Lower half, below the split at z = 0, of a robot's upper arm: it holds the elbow servo, whose axis is z and whose case spans x = -35.1 to 10.1, y = ±12.35, z = ±16, with M2 threads at (-30.1, ±9.35) and 2 mm dowel holes at (-25.1, ±9.35) underneath and a peak torque of 4.9 N m. At the other end it grips a 40 mm metal hub on the x axis from x = -52.5 to -38.5, which has two M3 threads at x = -45.5, 15 degrees either side of straight down, and brings 1.6 N m of bending. The forearm's cheeks pass at z = ±23.5 within 30 mm of the elbow axis, its root clears 27.5 mm, and its 24 mm boss meets an idler disc at z = -19.5 with leads looped round it; the upper half offers M3 inserts at (-41, 26) and (-43, -25.5) and spigots 4 mm across for 2.2 mm screws at (21.3, 0) and (2, ±19), and one is needed a year.

Both ends need an exact fit, the shell between them doesn't. So the half is sintered in PA12, and only the hub's bore and the servo's lands are milled and the dowel holes reamed.

Two dowels, 18.7 mm apart, take 4.9 N m as 262 N each, one forward and one back, as only friction helps them. On 2 x 5.5 mm of nylon that is 24 N/mm², half of PA12's strength of about 48. The lands at tail and nose are 0.04 mm tight, so closing the arm clamps the case as well and it can't rock.

The hub's bore is 39.9 mm and the M3 screws at the seam draw it shut. A ring with a 3.5 mm wall and 2 mm spokes passes the grip to the shell; two more M3 go straight into the hub.

The elbow end is rounded to 26.5 mm and flat at z = -23, 0.5 mm off the cheek. Under the nose a 2 mm land remains, and below it the opening widens to 31.2 mm, 3.6 mm round the boss for the leads. All seam screws have their heads on this side, in pockets.

The part in CadQuery (millimetres):

```python
"""Upper arm idler half."""

import cadquery as cq
from math import copysign, cos, hypot, pi, radians, sin

FAR = 200  # reach of a cut that runs right through
CLEAR = {2: 2.4, 2.2: 2.5, 3: 3.4}  # clearance hole of each screw
DOWEL_PRESS = 1.96
WALL = 2.2
SEAM = 0.5
HEAD_BLEND = 2
LENGTH, WIDTH, HEIGHT, NOSE, HORN = 45.2, 24.7, 32, 10.1, 24  # the elbow servo
TAIL = LENGTH - NOSE
SERVO_PLAY = 0.25
CASE_GRIP = 4
CASE_SQUEEZE, NOSE_CRADLE_X = 0.04, -6  # the milled lands of both halves grip the shoulder and elbow servos at tail and nose
NOSE_LAND, IDLER_WAY = 2, 3.6  # on the idler's side: thickness of the land, width of the leads' way
HUB_D, HUB_GRIP, HUB_SCREWS = 40, 14, (75, 105)
HUB_SCREW_GRIP = 3
HUB_CLAMP = 0.1
ELBOW_R, ELBOW_SLOT = 26.5, 23.5
UPPER_ROWS = [(-52.5, -33, 33, 33, 2), (-45, -33, 33, 33, 2), (-33, -27, 32.5, 32.5, 2.15), (-18, -25.5, 29.5, 30.5, 2.7), (0, -ELBOW_R, ELBOW_R, 29, 3.3)]
UPPER_START = UPPER_ROWS[0][0]
NOSE_SCREW_X, NOSE_SCREW_Y = 2, 19  # a screw on each side of a pitch servo's nose
SCREWS = [(21.3, 0), (NOSE_SCREW_X, NOSE_SCREW_Y), (NOSE_SCREW_X, -NOSE_SCREW_Y)]  # the seam's tapping screws
CLAMPS = [(-41, 26), (-43, -25.5)]  # the M3 beside the hub
SEAM_BOSS, SEAM_GRIP, CLAMP_BOSS, CLAMP_GRIP = 6.4, 4, 8.5, 4.5
SEAM_SOCKET, SEAM_POCKET, CLAMP_POCKET = 4.5, 4.6, 6  # the spigots' sockets, and the pockets of the screws' heads


def both(size):
    return -size / 2, size / 2


def block(x, y=both(FAR), z=both(FAR)):
    """A box between two values of each of x, y and z."""
    middle = (sum(x) / 2, sum(y) / 2, sum(z) / 2)
    return cq.Workplane("XY", origin=middle).box(x[1] - x[0], y[1] - y[0], z[1] - z[0])


def rounds(spots, d, span):
    """Bosses or holes along z over span."""
    return cq.Workplane("XY", origin=(0, 0, span[0])).pushPoints(spots).circle(d / 2).extrude(span[1] - span[0])


def polar(r, angle):
    return r * cos(radians(angle)), r * sin(radians(angle))


def section(x, y0, y1, half, n):
    """A link's outline across x: n is 2 for an ellipse and 6 for a nearly square one."""
    bent = lambda v: copysign(abs(v) ** (2 / n), v)
    fine = [cq.Vector(x, (y0 + y1) / 2 + (y1 - y0) / 2 * bent(sin(k * pi / 400)), half * bent(cos(k * pi / 400))) for k in range(801)]
    run = [0]
    for a, b in zip(fine, fine[1:]):
        run.append(run[-1] + (b - a).Length)
    points, i = [], 0
    for k in range(24):
        s = run[-1] * k / 24
        while run[i + 1] <= s:
            i += 1
        points.append(fine[i] + (fine[i + 1] - fine[i]) * ((s - run[i]) / (run[i + 1] - run[i])))
    return cq.Wire.assembleEdges([cq.Edge.makeSpline(points, periodic=True, parameters=list(range(25)))])


def evened(rows, count=18):
    """Rows at even steps, on curves that pass through the given ones and never overshoot them."""
    steps = [hypot(b[0] - a[0], max(abs(v - u) for u, v in zip(a[1:4], b[1:4]))) for a, b in zip(rows, rows[1:])]
    rates = [[(v - u) / h for u, v in zip(a, b)] for a, b, h in zip(rows, rows[1:], steps)]
    slopes = [rates[0], *([2 * p * q / (p + q) if p * q > 0 else 0 for p, q in zip(a, b)] for a, b in zip(rates, rates[1:])), rates[-1]]
    out = []
    for i in range(count):
        s, k = i * sum(steps) / (count - 1), 0
        while k < len(steps) - 1 and s > steps[k]:
            s, k = s - steps[k], k + 1
        t, h = s / steps[k], steps[k]
        out.append([(1 + 2 * t) * (1 - t) ** 2 * a + t * (1 - t) ** 2 * h * p + t * t * (3 - 2 * t) * b + t * t * (t - 1) * h * q
                    for a, b, p, q in zip(rows[k], rows[k + 1], slopes[k], slopes[k + 1])])
    return out


def lofted(rows, wall, barrel):
    """A smooth body through rows, or with wall the room in it; barrel closes its far end round about z."""
    rows = [(x, y0 + wall, y1 - wall, half - wall, n) for x, y0, y1, half, n in rows]
    rows[0] = (rows[0][0] + wall, *rows[0][1:])
    shape = rows[-1][3:]
    rows += [(x, -y, y, *shape) for y, x in [polar(barrel - wall, a) for a in (15, 30, 45, 58, 70, 80)]]
    return cq.Workplane(obj=cq.Solid.makeLoft([section(*row) for row in evened(rows)]))


def upper_body(wall=0):
    """The link's body, or with wall the room in it, with the flat under the forearm's cheek on the idler's side."""
    flat = ELBOW_SLOT - SEAM - wall
    cheek = cq.Solid.makeCone(34 + wall / 2, 46 + wall / 2, 14, cq.Vector(2, -1, -flat), cq.Vector(0, 0, -1))
    return lofted(UPPER_ROWS, wall, ELBOW_R).cut(cq.Workplane(obj=cheek))


def is_flat_rim(edge):
    """Whether the flat under the fork's cheek meets the head in this edge."""
    return (edge.geomType() == "BSPLINE"
            and any(abs(v.Z + ELBOW_SLOT - SEAM) < 0.01 for v in edge.Vertices())
            and edge.Center().z < 1 - ELBOW_SLOT)


def hub_screws(d, span):
    """Bosses or holes for the hub's screws, between two distances from the hub's axis."""
    one = cq.Workplane("XY", origin=(UPPER_START + HUB_GRIP / 2, 0, -span[0])).circle(d / 2).extrude(span[0] - span[1])
    first, second = [one.rotate((0, 0, 0), (1, 0, 0), angle - 90) for angle in HUB_SCREWS]
    return first.union(second)


case_holes = [(5 - TAIL, y) for y in both(WIDTH - 6)]
case_dowels = [(x + 5, y) for x, y in case_holes]
bottom = -HEIGHT / 2
land = bottom - NOSE_LAND
screw_r = HUB_D / 2 + HUB_SCREW_GRIP

# The room in the link, less the material left standing in it
room = upper_body(WALL)

# The ring that grips the hub, with six spokes to the shell and bosses for its screws
span = (UPPER_START - 1, UPPER_START + HUB_GRIP)
room = room.cut(cq.Workplane("YZ", origin=(span[0], 0, 0)).circle((HUB_D + 2 * HUB_SCREW_GRIP + 1) / 2).extrude(span[1] - span[0]))
for angle in (0, 65, 115):
    room = room.cut(block(span, both(2)).rotate((0, 0, 0), (1, 0, 0), angle))
room = room.cut(hub_screws(9, (screw_r, screw_r + 40)))

room = (
    room
    .cut(rounds(SCREWS, SEAM_BOSS, both(FAR)))
    .cut(rounds(CLAMPS, CLAMP_BOSS, both(FAR)))
    # holds the tail of the servo
    .cut(block((-TAIL - 2, case_dowels[0][0] + 3), both(WIDTH + 4)))
    # walls round the servo's nose, and a web out to the screw on one side and through the other to the shell
    .cut(block((NOSE_CRADLE_X, 14), both(WIDTH + 5), (land, FAR)))
    .cut(block((NOSE_SCREW_X - 2, NOSE_SCREW_X + 2), (-FAR / 2, NOSE_SCREW_Y), (land, FAR)))
    # ties the cradle to the shell
    .cut(block((7, FAR), both(WIDTH + 5), both(6)))
)

half = (
    upper_body()
    .edges().filter(is_flat_rim).fillet(HEAD_BLEND)
    .cut(block(both(2 * FAR), both(2 * FAR), (0, FAR)))
    .cut(room)
)

# The milled bore, which the seam's screws draw tight on the hub
half = (
    half
    .cut(cq.Workplane("YZ", origin=(span[0], 0, 0)).circle((HUB_D - HUB_CLAMP) / 2).extrude(span[1] + 0.1 - span[0]))
    .cut(hub_screws(6.2, (screw_r, screw_r + 40)))
    .cut(hub_screws(CLEAR[3], (screw_r - 5, screw_r + 5)))
)

# The servo's seat: two screws hold its tail down, and two dowels take its torque
case = block((-TAIL - SERVO_PLAY, NOSE + SERVO_PLAY), both(WIDTH + 2 * SERVO_PLAY), both(HEIGHT - 2 * CASE_SQUEEZE)).edges("|Z").fillet(WIDTH / 7)
half = (
    half
    .cut(case)
    .cut(rounds([(0, 0)], HORN + 1, both(FAR)))
    .cut(block((0, HORN / 2 + 2), both(15), (land, -bottom)))  # lets the horn and the idler disc pass
    .cut(rounds(case_holes, CLEAR[2], (-FAR, 0)))
    .cut(rounds(case_holes, 4.3, (-FAR, bottom - CASE_GRIP)))
    .cut(rounds(case_dowels, DOWEL_PRESS, (-FAR, 0)))
    # on the idler's side the leads loop round the fork's boss
    .cut(rounds([(0, 0)], HORN + 2 * IDLER_WAY, (-FAR, land)))
)

# The seam's sockets, screw holes and pockets for the heads
half = (
    half
    .cut(rounds(SCREWS, SEAM_SOCKET, (0, -1.4)))
    .cut(rounds(SCREWS, CLEAR[2.2], (0, -FAR)))
    .cut(rounds(SCREWS, SEAM_POCKET, (-SEAM_GRIP, -FAR)))
    .cut(rounds(CLAMPS, CLEAR[3], (0, -FAR)))
    .cut(rounds(CLAMPS, CLAMP_POCKET, (-CLAMP_GRIP, -FAR)))
)

result = half
```
